This piece closes the base of a table tennis robot, gathers 40 mm balls into the feed below and hangs the base on a vertical 50 mm tube with about 120 N and 5 N m. With the tube's axis as datum, y to the rear and heights from the lower body's rim (162 x 179 mm, centred at y 52.5), it meets the tube's end at -4.5, four 3.5 mm screws at x ±75.5, y -31.5 and 136.5, two 14 mm leg tubes at x ±42, y -53 that push 40 N sideways, a 15-pin cable socket at x -50, y -4, and a rear plate at y 172 with screws at x ±55, height -1.7. Below it a four-pocket rotor turns about y 80 in a bowl of 53.5 mm radius and sends balls, their tops at -29.5, along a 43.4 mm channel to the tube; 3,000 are needed a year.

The piece is both funnel and bracket, so I mould it in 30% glass-filled nylon with walls of about 2.5 mm. The deck is a cone that falls 3° toward the rotor's axis, and balls roll to a mouth about 110 mm across. Where balls leave the rotor the deck stays closed as a roof, about 18 mm above them. A sloped plough, 13 mm long, stands before it, reaches down to 2 mm above the pocketed balls and lifts off any ball riding on them, and a fin that reaches as low keeps balls down in the channel.

The tube's socket is 27 mm deep. Narrow ribs locate the tube while the rest of the bore keeps its draft, and two cross holes take M4 screws into the tube's wall. The leg eyes are 4 mm thick with 0.6 mm of play, so the legs turn by hand. Two lugs reach back to the rear plate, and a raised, hollow pad carries the cable socket.

CAD program (build123d, mm):

```python
"""Upper body. The origin is on the tube's axis, y to the rear and z up; the lower body's rim is at z = 101.5."""

import math
from build123d import *

BALL_D = 40
DRAFT, SHUT_OFF = 1, 3  # an edge along which a mould's halves shut on each other leans 3 degrees
INSIDE_R, ROOT_R = 1.25, 0.6  # the mouldings' inside corners: between walls, and at the roots of ribs and bosses
PILOT = {2.2: 1.7, 2.9: 2.3, 3.5: 2.8}  # cored holes for thread-forming screws
CLEAR = {2: 2.4, 2.2: 2.4, 2.5: 2.9, 2.9: 3.2, 3: 3.4, 3.5: 3.9, 4: 4.5, 5: 5.5, 6: 6.6, 8: 9}
LOWER_D = 50
LOWER_Z = 97
PAD_HALF = 6
LAND_W, LAND_ANGLES = 1.5, (-12, 12, 78, 102)  # ribs locate the tube in its sockets; screws in its tapped wall, tightened to 0.7 N m, carry it in shear
BASE_HALF, BASE_FRONT, BASE_REAR, BASE_TOP, BASE_CORNER, BASE_WALL, BASE_DRAFT = 82, -38, 143, 101.5, 6.5, 2.5, 0.6
RIM_OUT = 3
RIM_IN = 11
RIM_Z = 104
LIP_Z = 96
DISH_CORNER = 10
BASE_SCREWS = [(x, y) for x in (BASE_CORNER - BASE_HALF, BASE_HALF - BASE_CORNER) for y in (BASE_FRONT + BASE_CORNER, BASE_REAR - BASE_CORNER)]
DECK_LOW, DECK_SLOPE, TUBE_SOCKET_TOP, SOCKET_SCREW_Z, SOCKET_PAD_R = 93.5, 3, 124, 116, 28.5
DSUB_AT = (-50, -4)
DSUB_Z = 99
DSUB_PITCH = 33.3
DSUB_FLANGE = (12.5, 39.2)
DSUB_BODY = (10.6, 27.4)
EYE_X, EYE_Y, EYE_R, EYE_T, EYE_PLAY = 42, -53, 10.5, 4, 0.6
TIE_X, TIE_Z, TIE_W, TIE_H, TIE_DEPTH = 55, 99.8, 8, 7.6, 17  # two lugs hold the rear plate
ROTOR_Y = 80
POCKET_R = 32
BOWL_R = 53.5
CHANNEL_W = 43.4
CHANNEL_Z = 32
RAMP_R = 60
MOUTH_R, ROOF_END, ROOF_Z, PLOUGH_L, PLOUGH_IN = 55.3, 8, CHANNEL_Z + BALL_D + 2, 13, 16  # a plough before the roof lifts off the balls that ride on the rotor's load
LEG_D = 14
CHASSIS_T = 4
WING_Y = 174


def tan(degrees):
    return math.tan(math.radians(degrees))


def level(z):
    return Plane.XY.offset(z)


def outline(points, plane=Plane.XY):
    """A sketch through (x, y) corners; a third number rounds that corner."""
    area = sum(a[0] * b[1] - a[1] * b[0] for a, b in zip(points, [*points[1:], points[0]]))
    with BuildSketch(plane) as sketch:
        Polygon(*[p[:2] for p in (points if area > 0 else points[::-1])], align=None)
        for x, y, *r in points:
            if r:
                fillet(sketch.vertices().sort_by_distance((x, y, 0))[0], r[0])
    return sketch.sketch


def panel(x0, x1, y0, y1, z=0, r=0):
    return outline([(x, y, r) if r else (x, y) for x, y in ((x0, y0), (x1, y0), (x1, y1), (x0, y1))], level(z))


def turn(profile, at=(0, 0), mode=Mode.ADD):
    """Revolves (r, z) corners about an upright axis."""
    revolve(outline(profile, Plane((*at, 0), (1, 0, 0), (0, -1, 0))), Axis((*at, 0), (0, 0, 1)), mode=mode)


def post(at, d, z0, z1, draft=DRAFT, mode=Mode.ADD):
    """A round boss that is d across at z0 and narrows toward z1."""
    turn([(0, z0), (d / 2, z0), (d / 2 - abs(z1 - z0) * tan(draft), z1), (0, z1)], at, mode)


def bore(at, d, z0, z1, draft=0):
    post(at, d, z0, z1, draft, Mode.SUBTRACT)


def rod(start, way, d, length, mode=Mode.ADD):
    with BuildSketch(Plane(start, z_dir=way)) as sketch:
        Circle(d / 2)
    extrude(sketch.sketch, length, mode=mode)


def block(x0, x1, y0, y1, z0, z1, draft=0, r=0, mode=Mode.ADD):
    """A block that has these sizes at z0 and narrows toward z1."""
    less = abs(z1 - z0) * tan(draft)
    loft([panel(x0, x1, y0, y1, z0, r), panel(x0 + less, x1 - less, y0 + less, y1 - less, z1, r and r - less)], ruled=True, mode=mode)


def across(points, half, mode=Mode.ADD):
    """An (x, z) outline, run out to both sides."""
    extrude(outline(points, Plane.XZ), half, both=True, mode=mode)


def edges_at(part, z):
    return ShapeList(edge for edge in part.edges() if all(abs((edge @ u).Z - z) < 0.01 for u in (0, 0.3, 1)))


def creases(part):
    """The edges at which two faces meet at an angle."""
    faces = {}
    for face in part.faces():
        for edge in face.edges():
            faces.setdefault(edge, []).append(face)
    return ShapeList(edge for edge, (a, *others) in faces.items() if others and a.normal_at(edge @ 0.5).get_angle(others[0].normal_at(edge @ 0.5)) > 10)


def cut_pocket(room, mouth_z, radius=INSIDE_R):
    """Cuts a pocket that is rounded in every corner, and sharp at its mouth."""
    add(room.fillet(radius, [edge for edge in creases(room) if abs(edge.center().Z - mouth_z) > 0.1]), mode=Mode.SUBTRACT)


def tube_socket(tight_z, mouth_z):
    """A drafted socket for the lower tube, with narrow straight ribs that the tube lies on."""
    r, way = LOWER_D / 2, math.copysign(1, mouth_z - tight_z)
    mouth_r, edge_z = r + 0.15 + abs(mouth_z - tight_z) * tan(0.55), mouth_z - 0.8 * way
    with BuildPart(mode=Mode.PRIVATE) as room:
        turn([(0, tight_z), (r + 0.15, tight_z), (mouth_r, mouth_z), (0, mouth_z)])
        with BuildPart(mode=Mode.PRIVATE) as rib:
            block(-LOWER_D, LOWER_D, -LAND_W / 2, LAND_W / 2, tight_z, mouth_z, 0.55)
        for angle in LAND_ANGLES:
            add(rib.part.rotate(Axis.Z, angle), mode=Mode.SUBTRACT)
        turn([(0, tight_z), (r + 0.02, tight_z), (r + 0.02, edge_z), (r + 0.82, mouth_z), (0, mouth_z)])
    add(room.part, mode=Mode.SUBTRACT)


ROTOR_AT = (0, ROTOR_Y)
CHANNEL_L = math.sqrt(ROTOR_Y**2 - POCKET_R**2)
CHANNEL = Rot(0, 0, 90 - math.degrees(math.asin(POCKET_R / ROTOR_Y)))  # x runs from the tube back along the channel to the rotor
LEG_AT = [(side * EYE_X, EYE_Y) for side in (1, -1)]


def base_block(out, z0, z1, draft=BASE_DRAFT, mode=Mode.ADD):
    """The base's plan, grown by out at z0."""
    block(-BASE_HALF - out, BASE_HALF + out, BASE_FRONT - out, BASE_REAR + out, z0, z1, draft, BASE_CORNER + out, mode)


def deck_cone(drop, mode):
    """All that lies under the upper body's dished deck."""
    far = 2 * ROTOR_Y + 10
    turn([(0, LIP_Z - 40), (far, LIP_Z - 40), (far, DECK_LOW - drop + (far - BOWL_R) * tan(DECK_SLOPE)), (0, DECK_LOW - drop - BOWL_R * tan(DECK_SLOPE))], ROTOR_AT, mode)


def tie_holes(mode):
    for side in (-1, 1):
        rod((side * TIE_X, WING_Y - CHASSIS_T / 2, TIE_Z), (0, -1, 0), PILOT[3.5], TIE_DEPTH, mode)


ROOF_EDGE = CHANNEL_L - ROOF_END
PLOUGH_FACE = [(ROOF_EDGE - 0.2, DECK_LOW - BASE_WALL), (ROOF_EDGE + PLOUGH_L, ROOF_Z + 0.8), (ROOF_EDGE + PLOUGH_L + 0.05, ROOF_Z)]


def bowl_mouth():
    """The bowl's opening; the deck stays as a roof where the balls leave the rotor."""
    half, edge = CHANNEL_W / 2, ROOF_EDGE
    with BuildPart() as mouth:
        post(ROTOR_AT, 2 * MOUTH_R, RIM_Z, ROOF_Z, SHUT_OFF)
        extrude(outline([(0, -half - 9), (edge, -half - 9), (edge, half - 4, 3), (edge - 8, half + 3), (0, half + 3)], Plane(CHANNEL * Pos(0, 0, ROOF_Z))), RIM_Z - ROOF_Z, taper=SHUT_OFF, mode=Mode.SUBTRACT)
    return mouth.part


def dish_block(out, z0, z1, draft=3, mode=Mode.ADD):
    """The plan of the dish in the upper body, grown by out at z0."""
    block(-BASE_HALF + RIM_IN - out, BASE_HALF - RIM_IN + out, BASE_FRONT + RIM_IN - 3 - out, BASE_REAR - RIM_IN + 3 + out, z0, z1, draft, DISH_CORNER + out, mode)


drilled = True

half, roof, edge = CHANNEL_W / 2, ROOF_Z, ROOF_EDGE
with BuildPart() as dish:
    dish_block(0, RIM_Z, LIP_Z - 10)
    deck_cone(0, Mode.SUBTRACT)
with BuildPart() as plough:
    root = DECK_LOW - BASE_WALL
    across([(edge - 3, root), *PLOUGH_FACE, (edge + PLOUGH_L - 2.6, roof)], BOWL_R)
    block(0, 2 * CHANNEL_L, -BOWL_R, POCKET_R - PLOUGH_IN, root, roof, DRAFT, mode=Mode.INTERSECT)
    post((CHANNEL_L, POCKET_R), 2 * BOWL_R, root, roof, mode=Mode.INTERSECT)
with BuildPart() as socket:
    post((0, 0), 2 * (SOCKET_PAD_R + 3), DECK_LOW - BASE_WALL, RIM_Z)  # the deck round the socket
    deck_cone(0, Mode.INTERSECT)
    post((0, 0), LOWER_D + 6.4, DECK_LOW - BASE_WALL, TUBE_SOCKET_TOP, 0.6)
    block(-SOCKET_PAD_R - 0.22, SOCKET_PAD_R + 0.22, -PAD_HALF, PAD_HALF, DECK_LOW, TUBE_SOCKET_TOP, 0.55)
    deck_cone(BASE_WALL / 2, Mode.SUBTRACT)
    fillet([edge for face in socket.faces() for root in face.inner_wires() for edge in root.edges()], INSIDE_R)
with BuildPart() as body:
    base_block(RIM_OUT, LIP_Z, RIM_Z, DRAFT)
    base_block(0.3, LIP_Z, BASE_TOP, 2, Mode.SUBTRACT)
    dish_block(BASE_WALL, BASE_TOP + 0.5, LIP_Z - 10)
    deck_cone(BASE_WALL, Mode.SUBTRACT)
    fillet(edges_at(body, BASE_TOP), INSIDE_R)
    cut_pocket(dish.part, RIM_Z)
    add(socket.part)
    add(bowl_mouth(), mode=Mode.SUBTRACT)
    add(plough.part.moved(CHANNEL))
    for at in LEG_AT:  # the legs' upper bearings
        with BuildSketch(level(LIP_Z)) as eye:
            with Locations(at):
                Circle(EYE_R)
                Rectangle(2 * EYE_R - 4, BASE_FRONT - RIM_OUT + 1.5 - EYE_Y, align=(Align.CENTER, Align.MIN))
        extrude(eye.sketch, EYE_T, taper=2)
        r, top = (LEG_D + EYE_PLAY) / 2, LIP_Z + EYE_T
        turn([(0, LIP_Z), (r, LIP_Z), (r + 0.06, top - 0.6), (r + 0.66, top), (0, top)], at, Mode.SUBTRACT)
    for side in (-1, 1):
        block(side * TIE_X - TIE_W / 2, side * TIE_X + TIE_W / 2, BASE_REAR + 1.5, WING_Y - CHASSIS_T / 2, LIP_Z, LIP_Z + TIE_H, 0.55)
        block(side * TIE_X - 1.5, side * TIE_X + 1.5, BASE_REAR + RIM_OUT + 1, WING_Y - CHASSIS_T / 2 - TIE_DEPTH - 1.5, LIP_Z, LIP_Z + TIE_H - BASE_WALL, DRAFT, mode=Mode.SUBTRACT)
    turn([(0, LIP_Z - 10), (half + 1.5, LIP_Z - 10), (half + 0.3, LOWER_Z), (0, LOWER_Z)], mode=Mode.SUBTRACT)
    tube_socket(LOWER_Z, TUBE_SOCKET_TOP)
    with BuildPart(mode=Mode.PRIVATE) as fin:  # keeps the balls down in the channel
        block(half + 2, CHANNEL_L - 11, -1.1, 1.1, DECK_LOW - 1.6, roof, BASE_DRAFT)
        across([(half + 1, DECK_LOW - 3), (half + 7, roof + 3.5), (RAMP_R - BALL_D / 2, roof - 0.5), (half, roof - 1)], 5, Mode.SUBTRACT)
    add(fin.part.moved(CHANNEL))
    fillet(body.edges(Select.NEW).sort_by(SortBy.LENGTH)[-2:], ROOT_R)
    (x, y), (w, l) = DSUB_AT, DSUB_FLANGE
    block(x - w / 2 - 3.5, x + w / 2 + 3.5, y - l / 2 - 4.5, y + l / 2 + 4.5, DECK_LOW + 0.5, DSUB_Z, 3, 4)
    block(x - w / 2 - 1, x + w / 2 + 1, y - l / 2 - 2, y + l / 2 + 2, DECK_LOW - 3, DSUB_Z - BASE_WALL, 3, 2, Mode.SUBTRACT)
    block(x - DSUB_BODY[0] / 2 - 0.4, x + DSUB_BODY[0] / 2 + 0.4, y - DSUB_BODY[1] / 2 - 0.4, y + DSUB_BODY[1] / 2 + 0.4, DSUB_Z, DECK_LOW - 3, DRAFT, 1, Mode.SUBTRACT)
    for side in (-1, 1):
        bore((x, y + side * DSUB_PITCH / 2), 3.2, DSUB_Z, DSUB_Z - BASE_WALL)
    for at in BASE_SCREWS:
        bore(at, CLEAR[3.5], BASE_TOP, RIM_Z)
    tie_holes(Mode.SUBTRACT)
    if drilled:
        rod((-SOCKET_PAD_R - 1, 0, SOCKET_SCREW_Z), (1, 0, 0), CLEAR[4], 2 * SOCKET_PAD_R + 2, Mode.SUBTRACT)

result = body.part
```
